The left side of a robot's camera head needs a removable outer panel that keeps snow out, lets cooling air in and gives access to two push buttons; 30 a year. From the head's tilt axis, x forward and z up, the flat side has pilot holes for 2.2 mm screws at (−93, 116.5), (−43.5, 116.5), (6, 116.5), (30.5, 81.5), (26, 43.5), (−21.5, 43.5), (−43.5, 65.5) and (−93, 77); the buttons' 3.5 mm plungers stand 3.9 mm out at x −3 and 9, z 46.5. A slotted cover, 54 mm square, goes on the outside at (−4, 83) with screws 40 mm apart each way, a 47 × 15.5 mm name plate is stuck on at (−68.5, 97), and frames close off everything aft of x −118, above z 125.5 and below z 27.5; further aft along the bottom, they and a cable guide reach up to z 32.5 at x −32 to −25, z 64 at x −57 and z 66.5 aft of x −100. At all four corners the frames slope inward at 45°, aft of x −110 and forward of x 39. The head's side is open behind the slotted cover and round the buttons.

The panel is seen more than anything else on the head, so it is printed in yellow PETG with its face on the bed, which leaves that side smooth.

It is 157 × 96.5 mm. The rim is 4 mm thick for stiffness and to sink the screw heads by 2 mm. Inside the rim the back is dished to a 1.2 mm skin, with full thickness kept round each screw.

A 38 mm square opening lets air in behind the slotted cover and stays hidden under it. The cover's slots are 2.6 mm wide and by themselves let snow in with the air. So a 46 mm square of nylon mesh with 0.25 mm openings lies under the cover, 4 mm over the opening's edge all round, held by the cover's four screws, which go through its corners; when snow clogs it, the cover is taken off and the mesh brushed clear. The mesh is 40% open, which leaves the air some 550 mm² over the opening; the slots, with 310 mm², stay the tighter passage. The cover's screws get 1.2 mm bosses on the back, which makes their holes 5.2 mm deep.

The plungers end 0.1 mm under the face, so a knock against something flat doesn't press them; a corner or a twig that enters the recess still can. A bevelled recess 2 mm deep round their 4.6 mm holes lets a fingertip reach them. They belong to the head, so the panel comes off without wires.

The model, in CadQuery:

```python
"""Left panel."""

import cadquery as cq

FIT = 0.2  # play a side in a printed pocket
LEAD = 0.4  # lead-in chamfer
SMALL_D, SMALL_PILOT, SMALL_CLEAR, SMALL_HEAD = 2.2, 1.9, 2.5, 4.8  # thread-forming screw 2.2
PANEL = [(-116, 117), (-108, 125), (25, 125), (41, 109), (41, 45), (24.5, 28.5), (-19.5, 28.5), (-57, 68.5), (-108.5, 68.5), (-116, 76)]
PANEL_T, PANEL_SKIN, PANEL_LAP, PANEL_SINK, PANEL_EDGE = 4, 1.2, 3, 2, 1.5
PANEL_SCREWS = [(-93, 116.5), (-43.5, 116.5), (6, 116.5), (30.5, 81.5), (26, 43.5), (-21.5, 43.5), (-43.5, 65.5), (-93, 77)]  # x, z
VENT_AT = (-4, 83)
VENT_PITCH = 40
VENT_HOLE = 38  # a nylon mesh lies over it, under the cover, against snow
RECORDER_AT, PORT_PAD, PORT_BEVEL, BUTTON_PITCH, BUTTON_D = (3, 46.5), (26, 12), 2, 12, 4.6
SIDES = (-1, 1)


def bore(d, start, end, lead=LEAD):
    """A hole along y from start to end, with a lead-in at its mouth."""
    way = 1 if end > start else -1
    mouth = [(d / 2 + lead, start), (d / 2, start + way * lead)] if lead else [(d / 2, start)]
    profile = [(0, start), *mouth, (d / 2, end), (0, end)]
    return cq.Workplane("XY").polyline(profile).close().revolve(360, (0, 0), (0, 1))


VENT_HOLES = [(VENT_AT[0] + i * VENT_PITCH / 2, VENT_AT[1] + k * VENT_PITCH / 2) for i in SIDES for k in SIDES]

panel = (
    cq.Workplane("XZ")
    .polyline(PANEL)
    .close()
    .extrude(-PANEL_T)
    .edges("|Y")
    .fillet(3)
    .faces(">Y")
    .edges()
    .chamfer(PANEL_EDGE)
)

# dish in the back, with posts left standing round the screws and the port
depth = PANEL_T - PANEL_SKIN
posts = cq.Workplane("XZ").pushPoints(PANEL_SCREWS + VENT_HOLES).circle(3.8).extrude(-depth)
port_pad = (
    cq.Workplane("XZ", origin=(RECORDER_AT[0], 0, RECORDER_AT[1]))
    .rect(*PORT_PAD)
    .extrude(-depth)
    .edges("|Y")
    .fillet(2)
)
dish = (
    cq.Workplane("XZ")
    .polyline(PANEL)
    .close()
    .offset2D(-PANEL_LAP, "intersection")
    .extrude(-depth)
    .cut(posts)
    .cut(port_pad)
)
panel = panel.cut(dish)

# vent
vent = (
    cq.Workplane("XZ", origin=(VENT_AT[0], 0, VENT_AT[1]))
    .rect(VENT_HOLE, VENT_HOLE)
    .extrude(-PANEL_T)
    .edges("|Y")
    .fillet(9)
)
panel = panel.cut(vent)

# panel screws, heads sunk in the face
clearance = bore(SMALL_CLEAR, PANEL_T, 0, 0).union(bore(SMALL_HEAD, PANEL_T, PANEL_T - PANEL_SINK))
for x, z in PANEL_SCREWS:
    panel = panel.cut(clearance.translate((x, 0, z)))

# vent cover screws
panel = panel.union(cq.Workplane("XZ").pushPoints(VENT_HOLES).circle(6 / 2).extrude(1.2))
pilot = bore(SMALL_PILOT, PANEL_T, -1.2, (SMALL_D - SMALL_PILOT) / 2)
for x, z in VENT_HOLES:
    panel = panel.cut(pilot.translate((x, 0, z)))

# recorder buttons
port = (BUTTON_PITCH + BUTTON_D + FIT, BUTTON_D + FIT)
bevel = (
    cq.Workplane("XZ", origin=(RECORDER_AT[0], PANEL_T, RECORDER_AT[1]))
    .rect(port[0] + 2 * PORT_BEVEL, port[1] + 2 * PORT_BEVEL)
    .extrude(PORT_BEVEL, taper=45)
)
panel = panel.cut(bevel)
button = bore(BUTTON_D, 0, PANEL_T)
for i in SIDES:
    panel = panel.cut(button.translate((RECORDER_AT[0] + i * BUTTON_PITCH / 2, 0, RECORDER_AT[1])))

result = panel
```
